- The rear rope anchor on top of a crane boom: one rope pulls from above it, and two pairs pull forward along the boom's sides.
- Datum: the top of the boom, at the bolt's centre.
- Boom: 50 mm wide with 20 mm rounded corners, and a 10.5 mm upright hole.
- Top rope: its 24 mm round fitting sits 38 mm above the boom, on the same bolt.
- Side ropes: one shackle each side, 46 mm from the centre plane, with an upright 8 mm pin and a 16 mm gap. Each takes two ropes, up to 3.6 kN together.
- The pull may be uneven, and the part must not swivel.
- Outdoor use. 150 a year.

One bolt alone would let uneven ropes swing the anchor, so I shape the part to grip the boom. It is milled from aluminium 6061 and anodised. A groove 46.8 mm wide fits 12 mm down over the boom's rounded back, which is 46.7 mm wide at that depth. Over a length of 50 mm this keys it against turning.

The middle stands 38 mm high to bring the top rope's fitting to its level, with a 10.5 mm hole for the long bolt.

The ears start at the groove's lower edge, so the side ropes pull low, beside the boom. They are 15 mm thick, which nearly fills the shackle's gap and keeps its pin from tilting. At 3.6 kN the pin presses on its hole with 30 MPa. Rounded corners of 6.5 mm join ears and block.

The model, in CadQuery:

```python
"""Anchor block."""

import cadquery as cq

CLEAR = {5: 5.5, 6: 6.6, 8: 9, 10: 10.5, 12: 13}
INSIDE_R = 6.5  # inside corners of milled outlines
WING_Y = 46
WING_W = 26
WING_PAD_W = 56
WING_SEAT_W, WING_DROP = 46.8, 12  # the groove straddles the boom's back and keys the anchors against turning
ANCHOR_L, ANCHOR_H, ANCHOR_EAR = 50, 38, 15
SHACKLE_D = 8


def pad(length, height):
    return (
        cq.Workplane("XY", origin=(0, 0, -WING_DROP))
        .rect(length, WING_PAD_W)
        .extrude(height)
        .edges("|Z")
        .fillet(3)
    )


def eared_plate(length, ear):
    wings = (
        cq.Workplane("XY", origin=(0, 0, -WING_DROP))
        .slot2D(2 * WING_Y + WING_W, WING_W, 90)
        .extrude(ear)
    )
    return (
        pad(length, ear)
        .union(wings)
        .edges("|Z")
        .edges(
            cq.selectors.BoxSelector(
                (-WING_W / 2 - 1, -WING_PAD_W / 2 - 1, -WING_DROP - 1),
                (WING_W / 2 + 1, WING_PAD_W / 2 + 1, ear),
            )
        )
        .fillet(INSIDE_R)
    )


length = ANCHOR_L
height = ANCHOR_H
ear = ANCHOR_EAR

seat = cq.Workplane("XY").box(length, WING_SEAT_W, WING_DROP).translate((0, 0, -WING_DROP / 2))

result = (
    pad(length, WING_DROP + height)
    .union(eared_plate(length, ear))
    .cut(seat)
    .faces(">Z")
    .workplane(origin=(0, 0, 0))
    .hole(CLEAR[10])
    .faces(">Z")
    .workplane(origin=(0, 0, 0))
    .pushPoints([(0, -WING_Y), (0, WING_Y)])
    .hole(SHACKLE_D + 0.4)
)
```
